This panel closes the front of an equipment trough under a robot, gives a hand something to pull when the trough comes off, and lets a loudspeaker be heard.

Measure from the trough's end, middle of the underside, x outward. The trough is 2 mm sheet, 305 wide outside, with 20 mm bevels at the lower corners. Its top, a 2 mm plate, ends at z 93.5. M4 screws come up through the floor at x -6, y ±112. The loudspeaker sits behind the panel at z 28, with a 40 mm flange and a 30 mm front, and jets of water must not hit it straight on.

The robot's nose overhangs by 80 mm, and the panel must stay behind its tip. Expect a pull of 50 N. There is no money for tools on this piece, and 100 are needed each year.

A grip, a sound outlet and a sealed edge in one piece mean hollow, undercut shapes, and there is no money for a mould. Printing in resin makes them in one go at 100 a year.

A lip enters the trough by 12 mm with 0.2 mm of play, for sealant, and a 3 mm rim covers the sheet's edge. The panel is 3 mm thick behind the pod and where it is set back, over 240 x 44 mm; elsewhere it is 9 mm thick. The grip is a hood, 144 wide at its root and open below, which reaches 50 mm out from the trough's end and stays behind the nose. A hood of 25 mm would leave only 13 mm free between its lip and the pod below, and a grown hand's fingers need 20 mm or more. At 50 mm, with a lip 3 mm thick, 25 mm is free.

Under it a hollow pod, 190 wide, covers the loudspeaker's 32 mm hole. Sound leaves by four low slots, 22 x 4. With the slots alone, a level jet would catch the loudspeaker's lowest edge, and a jet that rises at about 30° would hit its middle. So a 2 mm wall crosses the pod's whole inside at x 6 to 8, from its roof down to z 10, which blocks every straight way and lets the sound pass underneath. Up to 7 mm of water would stay in the pod and close that gap, so two 5 mm holes drain it through its floor at x 6, y ±80. The pod ends at 31 mm, well behind the nose. Two bosses have 6.2 mm holes for bonded M4 inserts, since resin threads wear.

The part in CadQuery (millimetres):

```python
"""Box front. A recessed panel with a pull hood and a speaker horn. x = 0 is the trough's end."""

import math
import cadquery as cq

BODY_Z = 270
BODY_W = 300
SHEET, BEND_R = 2, 2
INSERT_D, INSERT_L = 6, 8
BOX_Z = 176
BOX_BEVEL = 20
BOX_PLAY = 0.5
BOX_W = BODY_W + 2 * (SHEET + BOX_PLAY)
BOX_RIM_Z = BODY_Z - 0.5
BOX_FRONT_LIP, BOX_FRONT_SCREWS, SPEAKER_Z = 12, (-112, 112), 28


def block(x0, x1, y0, y1, z0, z1):
    return cq.Workplane("XY", origin=(x0, y0, z0)).box(x1 - x0, y1 - y0, z1 - z0, centered=False)


def mirrored(points):
    """A closed outline from its +x half."""
    return [*points, *[(-x, y) for x, y in reversed(points)]]


def box_corners(inset, top):
    """The +y half of the box's section, at an inset from its outside."""
    half, slide = BOX_W / 2, inset * math.tan(math.radians(22.5))
    return [(half - BOX_BEVEL - slide, inset), (half - inset, BOX_BEVEL + slide), (half - inset, top)]


def box_section(x, inset, top, length):
    """The box's section, extruded along x with its lower corners rounded."""
    return (
        cq.Workplane("YZ", origin=(x, 0, 0))
        .polyline(mirrored(box_corners(inset, top)))
        .close()
        .extrude(length)
        .edges("|X and (not >Z)")
        .fillet(max(BEND_R + SHEET - inset, 1))
    )


rim, panel = BOX_RIM_Z - BOX_Z, -3


def frame(x, width, z0, z1):
    return cq.Workplane("YZ", origin=(x, 0, (z0 + z1) / 2)).rect(width, z1 - z0).val()


def loft(*frames, ruled=False):
    return cq.Workplane(obj=cq.Solid.makeLoft(list(frames), ruled))


front = (
    box_section(0, SHEET + 0.2, rim - SHEET - 0.2, -BOX_FRONT_LIP)
    .union(box_section(0, 0, rim, 3))
    .cut(box_section(panel - 3, SHEET + 4, rim - SHEET - 4, -BOX_FRONT_LIP))
    .cut(loft(frame(panel, 240, 38, 82), frame(3, 250, 34, 86)))
    .union(loft(frame(panel, 144, 56, 80), frame(50, 110, 54, 72)))
    .cut(loft(frame(panel, 136, 50, 77), frame(47, 106, 50, 69)))
    .union(loft(frame(panel, 190, SHEET + 0.2, 50), frame(10, 186, SHEET + 0.2, 46), frame(31, 174, 28, 34), ruled=True))
    .cut(loft(frame(panel, 182, 6, 46), frame(9, 178, 6, 42), frame(26, 168, 27, 32), ruled=True))
    .cut(cq.Workplane("YZ", origin=(panel, 0, SPEAKER_Z)).circle(32 / 2).extrude(-3))
)
for y in (-48, -16, 16, 48):
    front = front.cut(block(12, 28, y - 11, y + 11, 13, 17))

# A wall keeps jets off the loudspeaker, and two drains keep the gap under it open.
front = (
    front.union(block(6, 8, -91, 91, 10, 44))
    .cut(cq.Workplane("XY", origin=(0, 0, 6)).pushPoints([(6, -80), (6, 80)]).circle(5 / 2).extrude(-4))
    .cut(block(0, 3, -134, -98, 19, 31))
    .cut(cq.Workplane("YZ", origin=(panel, -84, 52)).circle(6 / 2).extrude(-1.5))
)
for y in BOX_FRONT_SCREWS:
    boss = block(-BOX_FRONT_LIP, 2 - BOX_FRONT_LIP / 2, y - 7, y + 7, SHEET + 0.2, SHEET + 0.2 + 12)
    bore = (
        cq.Workplane("XY", origin=(-BOX_FRONT_LIP / 2, y, SHEET + 0.2))
        .circle((INSERT_D + 0.2) / 2)
        .extrude(INSERT_L + 1.5)
    )
    front = front.union(boss).cut(bore)

result = front
```
